Two neighbouring plastic links of a robot's track hinge on this piece, which must stay in by itself, yet come out with a hand punch when a link is replaced. The hinge is 31 mm wide; one link's holes are 1.485 mm across, the other's 1.7 mm, and thin wings beside the hinge's ends begin 1.3 mm from its axis. A jammed track pulls with 41 N. Floors are dry but get mopped, and 280,000 are used a year.

A 1.5 mm pin is 0.015 mm larger than the tight holes and 0.2 mm smaller than the free ones, so it turns in one link and is meant to stay in the other. A plain shank may not stay: moulded holes this small vary by some 0.05 mm, over three times that interference, and a wide one lets the pin slide out. So the shank has a straight knurl under the head, 3 mm long and raised to 1.6 mm across, which is 0.065 mm larger than even a hole that is 0.05 mm too wide. Its twelve ridges bite into the tight link's outer knuckle, which is 3.3 mm long, and still yield to a punch. Even if a single section took the whole pull, 41 N on 1.77 mm² is 23 MPa, so strength doesn't decide. Mopped floors do: 304 wire needs no coating that the hinge would wear off.

The shank is 31 mm long and ends flush with the hinge, where a punch can reach it. At the other end a head 2 mm across and 0.6 mm high stops it from going in too far. Its 1 mm radius clears the wings by 0.3 mm.

So small a head forms in one blow on cut wire, which suits 280,000 a year. Flat dies then roll the knurl. Both ends have a 0.2 mm chamfer, and the one on the shank leads it into the tight holes.

The part in build123d (millimetres):

```python
"""Track pin."""

from build123d import *

HINGE_W = 31
PIN_D, PIN_HEAD_D, PIN_HEAD_H, PIN_CHAMFER = 1.5, 2, 0.6, 0.2
PIN_KNURL_D, PIN_KNURL_L = 1.6, 3  # bites into the tight link's outer knuckle
UP = (Align.CENTER, Align.CENTER, Align.MIN)
DOWN = (Align.CENTER, Align.CENTER, Align.MAX)

with BuildPart() as pin:
    Cylinder(PIN_D / 2, HINGE_W, align=DOWN)
    Cylinder(PIN_HEAD_D / 2, PIN_HEAD_H, align=UP)
    chamfer(pin.edges().group_by(Axis.Z)[0] + pin.edges().group_by(Axis.Z)[-1], PIN_CHAMFER)
    with BuildSketch():  # the corners of three squares make the knurl's twelve ridges
        with PolarLocations(0, 3, 0, 90):
            RegularPolygon(PIN_KNURL_D / 2, 4)
    extrude(amount=-PIN_KNURL_L)

result = pin.part
```
